An endless track carries one side of a 6.2 kg robot over damp, gritty concrete and must let it skid round on the spot. It runs on two toothed wheels whose axles stand 218.3 mm apart, adjustable by 5.7 mm each way. Each wheel has 12 teeth at 25.4 mm pitch and a root radius of 47.5 mm. The teeth are 6.35 mm thick, about 9 mm wide at the foot with its fillets, and reach a radius of 54 mm. The axles are 54.5 mm above the floor. The wheels' mid-plane is 95.25 mm from the robot's middle; beside the upper run, other parts reach out to 55.5 mm, and the robot may extend to 140 mm. A jammed drive pulls 31 N. We need 200 a year.

Wheel radius and axle height leave 7 mm for belt and tread. I split it into a 3 mm belt and 4 mm lugs; together they reach 0.5 mm beyond the tooth tips. On a hard floor that is too little. A tooth that points straight down stands in a hole between two lugs, and the rim rests on the belt about 5 mm to either side, where it is 0.3 mm higher. That leaves 0.2 mm, and with some 15 N on each wheel the belt sags by more, so the tips touch the floor. The wheel can sink about 1.2 mm before the nearest lug carries it. The teeth must therefore be cut back from 54 to 52.5 mm radius before the wheels are made; they still reach 2 mm beyond the belt.

Twenty-nine pitches put the moulded loop's centres at 215.9 mm, so the axles stretch it by 2.4 mm. That should give about 6 N of tension, and the adjustment takes up what the rubber loses. Round 12 mm holes pass the tooth feet, about 11 mm across their corners. At 51 mm wide, the belt keeps 39 × 3 mm beside a hole, so the 31 N pull makes only 0.26 MPa.

The lugs are chevrons with a flat nose. They ramp down to 0.5 mm at the belt's edges, so that the edges catch less in a skid turn. Natural rubber grips and resists tearing. It is compression moulded as a closed loop, with no joint to fail, and the lugs have 10° of draft.

The model, in CadQuery:

```python
"""Track. The origin lies midway between the axles, at their height and in the wheels' mid-plane. Z points up; the idler is the front wheel, at -Y."""

import math
import cadquery as cq

PITCH = 25.4
TEETH = 12
TRACK_HOLES = 29
TRACK_W, BELT_T, TRACK_HOLE_D = 51, 3, 12
LUG_H, LUG_EDGE_H, LUG_RAMP, LUG_W, LUG_DRAFT = 4, 0.5, 4.5, 4.5, 10
LUG_NOSE, LUG_SWEEP, LUG_AHEAD = 21, 14.5, 14.5  # flat nose, how far the wings sweep back, nose ahead of its hole
ROOT_R = 47.5
PITCH_R = TEETH * PITCH / (2 * math.pi)
TRACK_SPAN = (TRACK_HOLES - TEETH) * PITCH / 2  # between the centres of the loop as moulded, in rubber of 75 Shore A
IDLER_TURN = 81  # a tooth, up from straight ahead


def track_place(s):
    """On the belt's outer face, s along the pitch line from the top of the idler: X across, Y against the run, Z outward."""
    half, s = math.pi * PITCH_R, s % (TRACK_HOLES * PITCH)
    if s < half:
        y, turn = -TRACK_SPAN / 2, s / PITCH_R
    elif s < half + TRACK_SPAN:
        y, turn = s - half - TRACK_SPAN / 2, math.pi
    elif s < 2 * half + TRACK_SPAN:
        y, turn = TRACK_SPAN / 2, (s - TRACK_SPAN) / PITCH_R
    else:
        y, turn = TRACK_SPAN / 2 - (s - 2 * half - TRACK_SPAN), 0
    return cq.Location((0, y, 0), (1, 0, 0), math.degrees(turn)) * cq.Location((0, 0, ROOT_R + BELT_T))


HOLE_STATIONS = [PITCH_R * math.radians(90 - IDLER_TURN) + k * PITCH for k in range(TRACK_HOLES)]

outer, sunk = ROOT_R + BELT_T, 2

rake = LUG_SWEEP / (TRACK_W - LUG_NOSE) * 2
nose, end = LUG_NOSE / 2, TRACK_W / 2 + 3
half_w = LUG_W / 2 + sunk * math.tan(math.radians(LUG_DRAFT))  # at the lug's sunk foot
miter = half_w * math.tan(math.atan(rake) / 2)
rise, half_end = (end - nose) * rake, half_w * math.hypot(1, rake)
wings = [
    (-end, rise - half_end),
    (-nose - miter, -half_w),
    (nose + miter, -half_w),
    (end, rise - half_end),
    (end, rise + half_end),
    (nose - miter, half_w),
    (-nose + miter, half_w),
    (-end, rise + half_end),
]
lug = (
    cq.Workplane("XY", origin=(0, 0, -sunk))
    .polyline([(x, y - LUG_SWEEP / 2) for x, y in wings])
    .close()
    .extrude(sunk + LUG_H + 0.5, taper=LUG_DRAFT)
)

# the lugs ramp down at the edges
crown_profile = [
    (-TRACK_W / 2, 0),
    (TRACK_W / 2, 0),
    (TRACK_W / 2, outer + LUG_EDGE_H),
    (TRACK_W / 2 - LUG_RAMP, outer + LUG_H),
    (-TRACK_W / 2 + LUG_RAMP, outer + LUG_H),
    (-TRACK_W / 2, outer + LUG_EDGE_H),
]
crown_end = (
    cq.Workplane("XZ", origin=(0, -TRACK_SPAN / 2, 0))
    .polyline(crown_profile)
    .close()
    .revolve(180, (0, 0, 0), (1, 0, 0))
)
crown = (
    cq.Workplane("XZ")
    .polyline(crown_profile)
    .close()
    .extrude(TRACK_SPAN / 2, both=True)
    .mirror("XY", union=True)
    .union(crown_end)
    .union(crown_end.mirror("XZ"))
)

lugs = (
    cq.Workplane("XY")
    .pushPoints([track_place(s + LUG_AHEAD - LUG_SWEEP / 2) for s in HOLE_STATIONS])
    .eachpoint(lambda place: lug.val().moved(place))
)
hole = cq.Workplane("XY").circle(TRACK_HOLE_D / 2).extrude(2 * BELT_T, both=True)
holes = (
    cq.Workplane("XY")
    .pushPoints([track_place(s) for s in HOLE_STATIONS])
    .eachpoint(lambda place: hole.val().moved(place))
)
inside = cq.Workplane("YZ").slot2D(TRACK_SPAN + 2 * ROOT_R, 2 * ROOT_R).extrude(TRACK_W, both=True)

track = (
    cq.Workplane("YZ")
    .slot2D(TRACK_SPAN + 2 * outer, 2 * outer)
    .extrude(TRACK_W / 2 + 1, both=True)
    .union(lugs)
    .intersect(crown)
    .cut(inside)
    .cut(holes)
)

result = track
```
